Job: the last compound gear before the output of a greased reduction drive. Heights start at the top of the pin's boss.

- Turns on a fixed 2 mm steel pin.
- Upper thrust face at 12.3 mm, 6.2 mm across, with a pocket 4.6 mm across and 0.5 mm deep. Ceiling around it at 12.75 mm.
- Driving pinion: glass-filled nylon, 13 teeth, module 0.8, shift +0.3, 18 mm away, 7.25 to 12.15 mm high. The wheel under it has a tip radius of 11.2 mm, from 4.25 to 7.25 mm.
- Driven gear: glass-filled nylon, 31 teeth, module 0.8, shift -0.3, 17.2 mm away, 0.15 to 7.25 mm high. Above it on that axis stands a fixed boss of 3.5 mm radius.
- 270 rpm, both ways, 0.39 N m in a stall; teeth at 20 degrees.
- 600,000 a year.

Tooth counts follow from the centres: 32 on the wheel, 12 on the pinion. The wheel's tip radius is 13.36 mm, which leaves 17.2 − 13.36 − 3.5 = 0.34 mm to the boss. That is tight, so the bore must hold the gear steady: 2.1 mm on the 2 mm pin, over 12 mm of length.

Acetal suits the two nylon partners and the steel pin. The pinion is the highly loaded end. It carries 387 / 4.8 = 81 N, so it uses the full 7.1 mm face of its partner. At the root that is about 81 / (7.1 × 0.8 × 0.3) = 48 MPa. A shift of +0.3 thickens these twelve teeth and avoids undercut.

The wheel is 4 mm wide and starts 0.9 mm above the driven gear. I core it from above to a 1.6 mm web, leaving a hub ring of 6.2 mm to meet the thrust face. The disc gate goes on that ring, where the pocket clears what the cut leaves.

The model, in build123d:

```python
"""Gear C. Z points up as in the brief, but z = 0 lies 14.25 mm above the top of the pin's boss."""

import math
from build123d import *

def polar(radius, angle, start=(0, 0)):
    return (start[0] + radius * math.cos(math.radians(angle)), start[1] + radius * math.sin(math.radians(angle)))


DRAFT = 1
LEAD_IN = 0.3
INSIDE_R = 0.5
MESH_C = (0.8, 13, 32, 46)
MESH_OUT = (0.8, 12, 31, -14)
PRESSURE_ANGLE = 20
SHIFT = 0.3  # added on each pinion, taken off each wheel
ROOT_ROUND = 0.25  # of the module
BACKLASH = 0.06  # off each tooth
C_WHEEL = (-6.1, -2.1)
OUT_WHEEL = (-14.1, -7)
HUB_TOP = C_WHEEL[1]
LONG_HUB = (OUT_WHEEL[0], HUB_TOP)
GEAR_WEB = 1.6
GEAR_RIM = 2.7  # modules
THRUST_D = 6.2
GEAR_BORE = 2.1


def outline(points):
    with BuildSketch() as shape:
        with BuildLine():
            Polyline(*points, close=True)
        make_face()
    return shape.sketch


def turned(profile, at=(0, 0)):
    """A body of revolution about an upright axis, from (radius, z) points."""
    with BuildPart() as body:
        with BuildSketch(Plane.XZ):
            add(outline(profile))
        revolve(axis=Axis.Z)
    return Pos(*at) * body.part


def slope(height, draft=DRAFT):
    return abs(height) * math.tan(math.radians(draft))


def seat(diameter, mouth, foot, at=(0, 0), draft=0):
    """A bore with a lead-in at its mouth."""
    r, inward = diameter / 2, math.copysign(LEAD_IN, foot - mouth)
    return turned([(0, mouth), (r + LEAD_IN, mouth), (r, mouth + inward), (r - slope(foot - mouth, draft), foot), (0, foot)], at)


def rounded(core, z):
    """A core with its edges at that height rounded, which leaves a radius in the moulding's inside corners."""
    with BuildPart() as steel:
        add(core)
        fillet(steel.faces().filter_by(Plane.XY).filter_by_position(Axis.Z, z - 0.01, z + 0.01).edges(), INSIDE_R)
    return steel.part


def root_radius(module, teeth, shift):
    return module * (teeth / 2 - 1.25 + shift)


def tip_radius(module, teeth, shift):
    return module * (teeth / 2 + 1 + shift)


def gear_outline(module, teeth, shift):
    """Involute teeth, the first on +X."""
    alpha = math.radians(PRESSURE_ANGLE)
    pitch, root, tip = module * teeth / 2, root_radius(module, teeth, shift), tip_radius(module, teeth, shift)
    base = pitch * math.cos(alpha)
    thickness = module * (math.pi / 2 + 2 * shift * math.tan(alpha)) - BACKLASH

    def half(radius):
        roll = math.acos(min(base / radius, 1))
        return math.degrees(thickness / 2 / pitch + math.tan(alpha) - alpha - math.tan(roll) + roll)

    low, step = max(base, root + ROOT_ROUND * module), 360 / teeth
    flank = [low + (tip - low) * part for part in (0, 0.15, 0.4, 0.7, 1)]
    with BuildLine() as tooth:
        for side in (-1, 1):
            Spline(*(polar(r, side * half(r)) for r in flank))
        ThreePointArc(*(polar(tip, side * half(tip)) for side in (-1, 0, 1)))
        ThreePointArc(polar(low, half(low)), polar(root, step / 2), polar(low, step - half(low)))
    with BuildSketch() as shape:
        make_face([edge.rotate(Axis.Z, k * step) for k in range(teeth) for edge in tooth.edges()])
    return shape.sketch


def toothed(module, teeth, shift, foot, top):
    with BuildPart() as blank:
        with BuildSketch(Plane.XY.offset(foot)):
            add(gear_outline(module, teeth, shift))
        extrude(amount=top - foot)
    return blank.part


def wheel_of(mesh, foot, top):
    return toothed(mesh[0], mesh[2], -SHIFT, foot, top)


def pinion_of(mesh, foot, top):
    return toothed(mesh[0], mesh[1], SHIFT, foot, top)


def dish(mesh, inner, face, floor):
    """The ring that cores a gear wheel out between hub and rim."""
    outer, lean = root_radius(mesh[0], mesh[2], -SHIFT) - GEAR_RIM * mesh[0], slope(floor - face, 2 * DRAFT)
    return rounded(turned([(inner, face), (outer, face), (outer - lean, floor), (inner + lean if inner else 0, floor)]), floor)


with BuildPart() as gear:
    add(wheel_of(MESH_C, *C_WHEEL))
    add(pinion_of(MESH_OUT, LONG_HUB[0], C_WHEEL[0]))
    add(dish(MESH_C, THRUST_D / 2, C_WHEEL[1], C_WHEEL[0] + GEAR_WEB), mode=Mode.SUBTRACT)
    add(seat(GEAR_BORE, *LONG_HUB), mode=Mode.SUBTRACT)

result = gear.part
```
